Each pole of a 30 A, 600 V switch needs a fixed contact that grips a moving blade and passes the current to a fuse clip. That makes 9,000 a year.

Origin: the M5 terminal screw's axis, on the clip's flat foot. The rotor's axis is 60.45 mm away and 23.9 mm up. Its copper blade is 3 mm thick and 10 mm deep, with bevelled edges, and reaches 36 mm from that axis. It swings up 50 degrees into the contact and stops 25 degrees above level.

A 15 mm washer clamps the contact. Guide ribs stand 14.15 mm apart beside its foot. A fixed wall fills 6 to 11 mm from the screw, from 7 mm up. An arc chute stands 25 to 42 mm from the rotor's axis: its plates reach up to 27 mm high, and its two cheeks, 20 mm apart, run on up past the contact.

Aim for 5 to 25 N on each blade face, over 10,000 operations.

One strip must both conduct and spring, so I stamp the contact from 0.8 mm hardened beryllium copper and silver-plate it.

The foot is 14 mm wide and fits between the ribs, which aim it at the blade. The web rises just behind the fixed wall, 48 mm from the rotor's axis. Its section, 14 x 0.8 = 11.2 mm², carries 2.7 A/mm².

Two legs, 10 mm high, fold from the web's side edges, at its top, toward the blade. Their 5 mm pads lie 24 to 29 mm from the rotor's axis and stand 1.6 mm apart when free, so a 3 mm blade spreads each by 0.7 mm. As a cantilever of about 21.5 mm, a leg on a rigid web would press with 3 x 128,000 x 0.427 x 0.7 / 21.5³ = 11.5 N. But the web bends too: half its width, 7 mm, turns the leg's root and adds 3 x 7 / 21.5 = 0.98 of the leg's own give. So expect about half, 11.5 / 1.98 = 5.8 N, barely above the 5 N aimed for; this is to be measured before the tool is finished. Pads 1.0 mm apart when free would raise it to 5.8 x 1.0 / 0.7 = 8.3 N.

Lips on the lower edges flare 40 degrees to lead the blade in, and stay above the chute's plates, between its cheeks.

The model, in OpenSCAD:

```openscad
// Load contact.

$fn = 96;
eps = 0.01;

BACK = 39.5;  // heights count from the whole switch's zero; only their differences matter here
SEAT_DEPTH = 1.2;
CHAMBER = 24;  // the chambers reach this far below and above the rotor
DECK_Z = BACK + 52;
SEAT_Z = DECK_Z - SEAT_DEPTH;
ROTOR = [0, 60.5, DECK_Z + CHAMBER];  // a point on the rotor's axis
BLADE = [3, 10];
STRIP = 0.8;
STRIP_R = 1.6;
HEEL_R = 2.4;
BACKER = 0.5;
CONTACT_Y = 48;
CONTACT_W = 14;
CONTACT_H = 10;
CONTACT_RISE = 14;
CONTACT_PAD = [24, 29];
WIPE = 0.7;  // blades and pads are greased
CONTACT_TAIL = 10;
CONTACT_LIP = [40, 2];
CLIP_GAP = 101.6;
STOPS = 129;
CLIP_W = 13.5;
STOP_Y = -53.5;
FUSE_Y = ROTOR.y + STOP_Y - STOPS / 2;
CLIP_Y = [for (side = [1, -1]) FUSE_Y + side * (CLIP_GAP + CLIP_W) / 2];
CLIP_TOP = SEAT_Z + BACKER + STRIP;
M5 = 5.5;

function way(v) = atan2(v.y, v.x);

// Places its children at an edge, with y pointing outward at the angle.
module rim(x, y, angle) {
    translate([x, y, 0]) rotate(angle - 90) children();
}

// One face of a bend in profile, run on by eps into the flats at both ends.
function bend_line(radius, centre, angle) =
    let (s = sign(angle), a = abs(angle), n = ceil($fn * a / 360))
    concat(
        [[-eps, centre - s * radius]],
        [for (i = [0:n]) [radius * sin(a * i / n), centre - s * radius * cos(a * i / n)]],
        [[radius * sin(a) + eps * cos(a), centre - s * radius * cos(a) + s * eps * sin(a)]]
    );

// A bend at an edge, upward if the angle is positive, with its children on the flange behind it.
module bend(width, t, angle, r) {
    centre = angle > 0 ? t + r : -r;
    inner = bend_line(r, centre, angle);
    outer = bend_line(r + t, centre, angle);
    rotate([90, 0, 90])
        linear_extrude(width, center = true)
            polygon(concat(inner, [for (i = [len(outer) - 1:-1:0]) outer[i]]));
    translate([0, 0, centre]) rotate([angle, 0, 0]) translate([0, 0, -centre]) children();
}

// A bend and a flat at an edge, with its children at the flat's end.
module fold(width, t, angle, r, length) {
    bend(width, t, angle, r) {
        translate([-width / 2, 0, 0]) cube([width, length, t]);
        translate([0, length, 0]) children();
    }
}

// A flange with round outer corners.
module tongue(width, length, r) {
    hull() {
        translate([-width / 2, 0]) square([width, length - r]);
        for (side = [1, -1])
            translate([side * (width / 2 - r), length - r]) circle(r);
    }
}

reach = ROTOR.y - CLIP_Y[0];
height = ROTOR.z + CONTACT_RISE - CLIP_TOP;
entry = -1;

turn = STRIP + STRIP_R;
heel = reach - CONTACT_Y - STRIP - HEEL_R;
top = height + CONTACT_H / 2 - STRIP - HEEL_R;
span = [CONTACT_Y - STRIP_R - CONTACT_PAD[1], CONTACT_W / 2 - (BLADE[0] / 2 - WIPE + turn)];
slant = sqrt(pow(norm(span), 2) - pow(turn + STRIP_R, 2));
lean = way(span) + atan2(turn + STRIP_R, slant);
pad = CONTACT_PAD[1] - CONTACT_PAD[0];
flare = CONTACT_LIP[0];
lip = CONTACT_LIP[1];

union() {
    linear_extrude(STRIP)
        difference() {
            translate([0, heel]) rotate(180) tongue(CONTACT_W, heel + CONTACT_TAIL, 1);
            circle(M5 / 2);
        }
    rim(0, heel, 90) bend(CONTACT_W, STRIP, 90, HEEL_R) {
        translate([-CONTACT_W / 2, 0, 0]) cube([CONTACT_W, top, STRIP]);
        for (side = [1, -1])
            rim(side * CONTACT_W / 2, top - CONTACT_H / 2, 90 - side * 90)
                fold(CONTACT_H, STRIP, -90 - lean, STRIP_R, slant)
                    fold(CONTACT_H, STRIP, lean, STRIP_R, pad)
                        rim(-side * entry * CONTACT_H / 2, (1 - pad) / 2, 90 + side * entry * 90)
                            fold(pad - 1, STRIP, flare, STRIP_R, lip);
    }
}
```
